On top of a transformer's neutral bushing sits a cap that presses a rubber seal round the copper stem and insulates the outside of the joint.

Heights count from the top of the squeezed seal.

- Seal: 36 mm across before it is squeezed, round a 12 mm stem. It needs an even pressure from above and shelter from rain.
- On the cap lies a brass washer, 24 mm across and 2.5 mm thick, under a 6 mm nut.
- The cable's terminal starts at 34 mm. Between nut and terminal a cable tie 2.5 mm wide goes round the stem.
- The surface path from the washer down to the seal should be as long as this room allows.
- Loads: the nut's pressure only, no bending.
- Outdoors in sun, rain and dirt, -25 to 40 °C, for the transformer's whole life.
- 600 a year.

Years of sun and dirt on an insulating surface point to glazed porcelain, which does not weather and washes clean in the rain. It is weak in tension, but here the nut only presses on it.

The shape is a plain thick ring, turned from a leather-hard blank, glazed and fired. At 600 a year it needs no press tool.

The height is 21 mm. Washer, nut and cable tie take 11 of the 34 mm under the terminal, so 23 mm is the most that would fit, and 2 mm is left as play. From the washer's edge the surface path down the side is about 26 mm.

The outside is 37 mm, half a millimetre past the free seal all round. The squeezed rubber bulges out further, so it is only partly sheltered from rain. The upper edge is rounded to 5 mm, which still leaves a flat of 26 mm for the 24 mm washer.

A 13 mm bore gives the stem 0.5 mm all round for the scatter of firing.

The part in build123d (millimetres):

```python
"""Neutral cap."""

from build123d import *

NEUTRAL = dict(stem=12, hole=28, foot_r=26, foot_z=14, waist_r=16.5, cap_r=18, top=47, cap_top=71, stem_top=120, inner_r=25,
               flag_z=84, barrel_h=39, plate=54, plate_z=49, plate_y=11, eyes=26, eye=12, tie_z=80.5, pitch=1.75, threads=(45, 54), key=(3, 20))
LV_SEAL_GAP = 3


def outline(corners, plane=Plane.XZ):
    """A closed sketch through corners (u, v); a third number is that corner's radius."""
    with BuildSketch(plane) as sketch:
        Polygon(*[corner[:2] for corner in corners], align=None)
        for u, v, radius in (corner for corner in corners if len(corner) == 3):
            fillet(sketch.vertices().sort_by_distance((u, v, 0))[0], radius)
    return sketch.sketch


size = NEUTRAL

bore, high = size["stem"] / 2 + 0.5, size["cap_top"] - size["top"] - LV_SEAL_GAP
with BuildPart() as piece:
    revolve(outline([(bore, 0), (size["cap_r"] + 0.5, 0, 1.5), (size["cap_r"], high, 5), (bore, high)]), Axis.Z)

result = piece.part
```
